Two starting batteries stand in a steel tray on the skid, and each needs a hold-down across its middle. That makes 200 a year.

A battery is 527 mm long, 283 mm wide and 230 mm high and weighs 59 kg. Stops at its ends take the lorry's braking. The hold-down must keep it from lifting and from sliding sideways on the road.

Distances are from the battery's middle. The tray has two M8 threads, 163 mm to either side across the battery. A rubber pad, 46 × 250 mm and 6 mm thick when free, goes on the lid and should end up 5 mm thick.

Keep clear of the filler caps, which begin 56 mm from the middle along the battery, and of the live posts at 220 mm. The hold-down must come off from the open door. Expect some acid mist and salt air.

This is a hat-shaped strap that goes over the battery from above, laser cut and folded from 3.04 mm S235. Powder coating protects it from acid mist and salt.

The legs are 283.6 mm apart inside, so the 283 mm case has 0.3 mm of play on each side and can't slide across the tray. The underside of the crown is 235 mm above the tray's floor. That leaves 5 mm over the lid for the 6 mm pad, which takes up small differences in battery height.

The strap is 50 mm wide. It covers the 46 mm pad and stays 31 mm away from the nearest filler cap, so the cells can be topped up with the strap on.

The feet turn outward, 350 mm over both, each with a 9 mm hole for its M8 screw. The screw stands 18 mm outside the leg, where a key reaches it from above.

The part in build123d (millimetres):

```python
"""Battery strap.

x runs along the battery and y across it, both from its middle.
z is from the underside of the tray's sheet; the tray's floor, where the feet stand, is at z = SHEET.
"""

from build123d import *

SKIN = 2.28  # aluminium panels, steel guards and cabinets
SHEET = 3.04
STRAP = 4.76
PLATE = 6.35
CLEAT = 7.94  # holds one diameter of an M8 thread
PAD = 12.7
BEND_RADIUS = {SKIN: 3.2, SHEET: 3.2, STRAP: 5, PLATE: 8, CLEAT: 12, PAD: 22}  # inside, as air bending leaves it
CLEAR = {4: 4.5, 5: 5.5, 6: 6.6, 8: 9, 10: 11, 12: 13.5, 16: 17.5, 20: 22}
NEAR, FAR = SIDES = (-1, 1)
X, Y, Z = Vector(1, 0, 0), Vector(0, 1, 0), Vector(0, 0, 1)
WAY = {"X": X, "Y": Y, "Z": Z}
CUT = Mode.SUBTRACT
BATTERY = (527, 283, 230)
BATTERY_PLAY = 0.6
BATTERY_PAD = (46, 250, 6)
PAD_SQUEEZE = 1
STRAP_SCREWS = [(0, s * 163, 2 * SHEET) for s in SIDES]


def outline(corners):
    """A sketch through corners (u, v), or (u, v, radius) where rounded."""
    with BuildSketch() as shape:
        Polygon(*[c[:2] for c in corners], align=None)
        for u, v, *radius in corners:
            if radius:
                fillet(shape.vertices().sort_by_distance((u, v, 0))[0], radius[0])
    return shape.sketch


def folded(path, t, radius=None):
    """The section of bent sheet. The path runs along one face, with the metal on its left."""
    points = [Vector(*p) for p in path]
    runs = [(b - a).normalized() for a, b in zip(points, points[1:])]
    face, back = [], []
    for p, before, after in zip(points, [runs[0], *runs], [*runs, runs[-1]]):
        q = p + Z.cross(before + after) * (t / (1 + before.dot(after)))
        turn, r = before.cross(after).Z, radius or BEND_RADIUS[t]
        radii = ((), ()) if abs(turn) < 1e-6 else ((r + t,), (r,)) if turn > 0 else ((r,), (r + t,))
        face.append((p.X, p.Y, *radii[0]))
        back.append((q.X, q.Y, *radii[1]))
    return outline(face + back[::-1])


def prism(sketch, axis, start, end, mode=Mode.ADD, at=Location()):
    """A sketch extruded along an axis, from start to end."""
    plane = {"X": Plane.YZ.offset(start), "Y": Plane.XZ.offset(-start), "Z": Plane.XY.offset(start)}[axis]
    add([at * Solid.extrude(plane * face, WAY[axis] * (end - start)) for face in sketch.faces()], mode=mode)


def bosses(points, way, diameter, length, mode=Mode.ADD):
    add([Solid.make_cylinder(diameter / 2, length, Plane(origin=Vector(p), z_dir=way)) for p in points], mode=mode)


def drill(points, way, diameter, reach=10):
    """Holes through all that lies within reach of each point."""
    bosses([Vector(p) - way * reach for p in points], way, diameter, 2 * reach, CUT)


def about(middle, size):
    return middle - size / 2, middle + size / 2


def hat_section(brim, crown, base, top, t=SKIN):
    return folded([(-brim / 2, base), (-crown / 2, base), (-crown / 2, top - t), (crown / 2, top - t), (crown / 2, base), (brim / 2, base)], t)


with BuildPart() as strap:
    prism(hat_section(350, BATTERY[1] + BATTERY_PLAY, SHEET, BATTERY[2] + BATTERY_PAD[2] - PAD_SQUEEZE + 2 * SHEET, SHEET), "X", *about(0, 50))
    drill(STRAP_SCREWS, Z, CLEAR[8])

result = strap.part
```
